- Carries the load from a powered suit's ankle pivot up to its shank link, and sets the length of the lower leg.
- Datum: the ankle axis, and the link's outer face, which lies 62 mm outside the middle of the leg.
- Shank link: lies flat on that face, with two tapped M6 holes 20 mm apart. With the leg at its shortest they are 50 and 70 mm above the axis.
- The leg must lengthen by at least 200 mm, in 20 mm steps.
- Ankle pivot, on the same face: a hub clamped by an M10 screw on the axis, two pressed 6 mm stop pins 19 mm above and below it, and a thrust ring 54 mm across.
- Load: 700 N from the ground, acting at the middle of the leg, at every step.
- 6 a year.

A flat bar does this job: laser-cut from 8 mm steel plate, then drilled, tapped and reamed in a jig. The ground's 700 N acts 58 mm from the plate's mid-plane, which gives 41 Nm across its thin direction. The bar is 30 mm wide and a screw hole leaves 23.4, so the stress there is 163 MPa. Quenched and tempered 42CrMo4 yields at 750 or more, which leaves room for hard steps.

Thirteen 6.6 mm holes run from 50 to 290 mm above the ankle at 20 mm pitch. Two neighbouring holes are always in use, so there are twelve settings and 220 mm of adjustment.

The foot widens to a 54 mm disc, to back the whole thrust ring, and blends into the bar with 6 mm radii. The M10 thread runs through the plate, and the pin holes are 0.02 mm under size for a press fit.

The part in CadQuery (millimetres):

```python
"""Ankle link. Slides out of the shin to set the shank's length. Origin on the ankle axis, y up; the outer face is at z = 8"""

import cadquery as cq

ANKLE_Z = 150
PLATE = 8
CLEAR = {2.5: 2.9, 3: 3.4, 4: 4.5, 5: 5.5, 6: 6.6, 8: 9, 10: 11, 12: 13}
STOP_PIN = 6
PIVOT_R = 27
PIVOT_SCREW = 10
TRACK_R = 19
PRESS = 0.02  # on the diameter of a stop pin
STOP_HOLE = STOP_PIN - PRESS
SHANK_STEP, SHANK_HOLES, SHANK_ROW = 20, (200, 220), 13  # knee to ankle sets from 260 to 480

row = [(0, SHANK_HOLES[0] - ANKLE_Z + SHANK_STEP * k) for k in range(SHANK_ROW)]
reach = row[-1][1] - 3

bar = cq.Workplane("XY").center(0, reach / 2).slot2D(reach + 30, 30, 90).extrude(PLATE)

# The inside corners are rounded, as a cutter leaves them
part = (
    cq.Workplane("XY")
    .circle(PIVOT_R)
    .extrude(PLATE)
    .union(bar)
    .edges("|Z")
    .edges(cq.selectors.BoxSelector((-16, 20, -1), (16, PIVOT_R, PLATE + 1)))
    .fillet(6)
)

# The tapped hole of a wide pivot, the holes of its two stop pins, and the shank's row
result = (
    part.faces(">Z")
    .workplane(origin=(0, 0, PLATE))
    .hole(PIVOT_SCREW)
    .pushPoints([(0, TRACK_R), (0, -TRACK_R)])
    .hole(STOP_HOLE)
    .pushPoints(row)
    .hole(CLEAR[6])
)
```
